- Gear that rolls between a sun and a fixed ring in a servo gearbox; three share the load.
- Sun: 24 teeth, right-hand, shift +0.65. Ring: 96 teeth, shift +1.95. Both normal module 0.9, 20°, helix 15°, centre distance 29.
- It turns on 19 loose needles, 2 × 21.8, round a 10.23 pin, at up to 2,133 rpm.
- Hardened washers, 17 outside, stand 22 apart at its two ends.
- 1.9 kN tangential at each mesh, so every tooth bends both ways in each turn. The helix also tilts the gear with about 18 N m.
- Play at each mesh about 0.03 mm, for low backlash.
- Grease for life, up to 90 °C.
- 9,000 a year.

Ring less sun, halved, gives 36 teeth, and they must be left-handed. The teeth bend both ways every turn and the bore is a needle race, so both need a hard skin on a tough core. Tempered 31CrMoV9, nitrided 0.2 deep, gives that without a quench, so the hobbed flanks need no grinding.

The bore is 14.24: pin, two needles and 0.01 of play. Bore and faces are ground true to the teeth after nitriding, because run-out would eat the 0.03 of mesh play. That play comes from thinning the planet's teeth alone.

At 21.8 wide the gear matches the needles and leaves 0.2 between the washers. The flanks are to be crowned by 0.012 at the ends, since the tilting load would otherwise press on the tooth corners. The program draws them straight, so the order for the hobbing must state the crown. Tips are cut back by 0.12, which leaves 0.22 over the sun's roots. The rim under the teeth is 9 thick.

CAD program (build123d, mm):

```python
"""Planet. Left-handed; its bore is the needles' outer race."""

import math
from build123d import *

MODULE = 0.9  # the nearest hob
PRESSURE_ANGLE, HELIX = 20, 15
PLANET_TEETH = 36
SHIFT = 0.65  # of sun and planets; the ring takes three times as much
TIP_CUT = 0.12  # off the tips of sun and planets, which leaves a quarter of a module over the roots
BACKLASH = 0.03  # at each mesh, by planets picked for size and run-out; with the needles' play, under 5 arcmin at the output
PLANET_W = 21.8
TOOTH_CHAMFER = 1
PIN_D = 10.2
PIN_PRESS = 0.03
NEEDLE_D = 2
NEEDLE_PLAY = 0.01  # set by the needles' size grade
PLANET_BORE_D = PIN_D + PIN_PRESS + 2 * NEEDLE_D + NEEDLE_PLAY


def contour(corners):
    """The closed outline as segments (start, end, centre of the arc or None), in radius and z."""
    points = [Vector(corner[0] / 2, corner[1]) for corner in corners]
    eased = []
    for k, (point, corner) in enumerate(zip(points, corners)):
        size = corner[2] if len(corner) > 2 else 0
        back, on = ((points[(k + step) % len(points)] - point).normalized() for step in (-1, 1))
        half_angle = math.radians(back.get_angle(on)) / 2
        leg = size if size >= 0 else -size / math.tan(half_angle)
        centre = point - (back + on).normalized() * size / math.sin(half_angle) if size < 0 else None
        eased.append((point + back * leg, point + on * leg, centre))
    segments = []
    for (start, end, centre), (following, _, _) in zip(eased, eased[1:] + eased[:1]):
        segments += [(a, b, c) for a, b, c in ((start, end, centre), (end, following, None)) if (a - b).length > 1e-6]
    return segments


def half_section(corners):
    edges = []
    for start, end, centre in contour(corners):
        if centre is None:
            edges.append(Edge.make_line(start, end))
        else:
            middle = centre + ((start + end) / 2 - centre).normalized() * (start - centre).length
            edges.append(Edge.make_three_point_arc(start, middle, end))
    return Plane.XZ * Face(Wire(edges))


def pitch_d(teeth):
    return teeth * MODULE / math.cos(math.radians(HELIX))


def tip_d(teeth):
    return pitch_d(teeth) + 2 * MODULE * (1 + SHIFT) - 2 * TIP_CUT


def root_d(teeth):
    return pitch_d(teeth) - 2 * MODULE * (1.25 - SHIFT)


def twist(teeth, length):
    """Degrees by which a right-handed tooth winds over that length."""
    return math.degrees(2 * length * math.tan(math.radians(HELIX)) / pitch_d(teeth))


def half_tooth(teeth, shift, d, thinner=0):
    """Half the angle, in radians, that an involute tooth spans at the diameter d."""
    slope = math.tan(math.radians(PRESSURE_ANGLE))
    at_pitch = math.atan(slope / math.cos(math.radians(HELIX)))
    at_d = math.acos(pitch_d(teeth) * math.cos(at_pitch) / d)
    return ((math.pi / 2 + 2 * shift * slope) / teeth - thinner / pitch_d(teeth)
            + math.tan(at_pitch) - at_pitch - math.tan(at_d) + at_d)


def helical_teeth(teeth, shift, inner_d, outer_d, z0, z1, hand, angle, thinner=0, arc=0):
    """A toothed core from z0 to z1, with the middle of one tooth at that angle at z0. hand: 1 right, -1 left; arc: the height of a round tip."""
    def at(d, turn):
        return Vector(d / 2 * math.cos(turn), d / 2 * math.sin(turn), z0)

    levels = [inner_d + (outer_d - 2 * arc - inner_d) * k / 2 for k in range(3)]
    pitch, edges = 2 * math.pi / teeth, []
    for k in range(teeth):
        middle = math.radians(angle) + k * pitch
        rise, fall = ([at(d, middle + side * half_tooth(teeth, shift, d, thinner)) for d in levels] for side in (-1, 1))
        following = at(inner_d, middle + pitch - half_tooth(teeth, shift, inner_d, thinner))
        edges += [Edge.make_three_point_arc(*rise), Edge.make_three_point_arc(rise[-1], at(outer_d, middle), fall[-1]),
                  Edge.make_three_point_arc(*fall[::-1]), Edge.make_three_point_arc(fall[0], at(inner_d, middle + pitch / 2), following)]
    return Solid.extrude_linear_with_rotation(Face(Wire(edges)), (0, 0, z0), (0, 0, z1 - z0), hand * twist(teeth, z1 - z0))


PLANET_OUTLINE = [
    (PLANET_BORE_D, 0, 0.2), (root_d(PLANET_TEETH) - 0.4, 0), (tip_d(PLANET_TEETH), TOOTH_CHAMFER),
    (tip_d(PLANET_TEETH), PLANET_W - TOOTH_CHAMFER), (root_d(PLANET_TEETH) - 0.4, PLANET_W), (PLANET_BORE_D, PLANET_W, 0.2)]

with BuildPart() as planet:
    revolve(half_section(PLANET_OUTLINE), Axis.Z)
    add(helical_teeth(PLANET_TEETH, SHIFT, root_d(PLANET_TEETH), tip_d(PLANET_TEETH) + 0.2, -1, PLANET_W + 1, -1,
                      twist(PLANET_TEETH, 1), BACKLASH), mode=Mode.INTERSECT)

result = planet.part
```
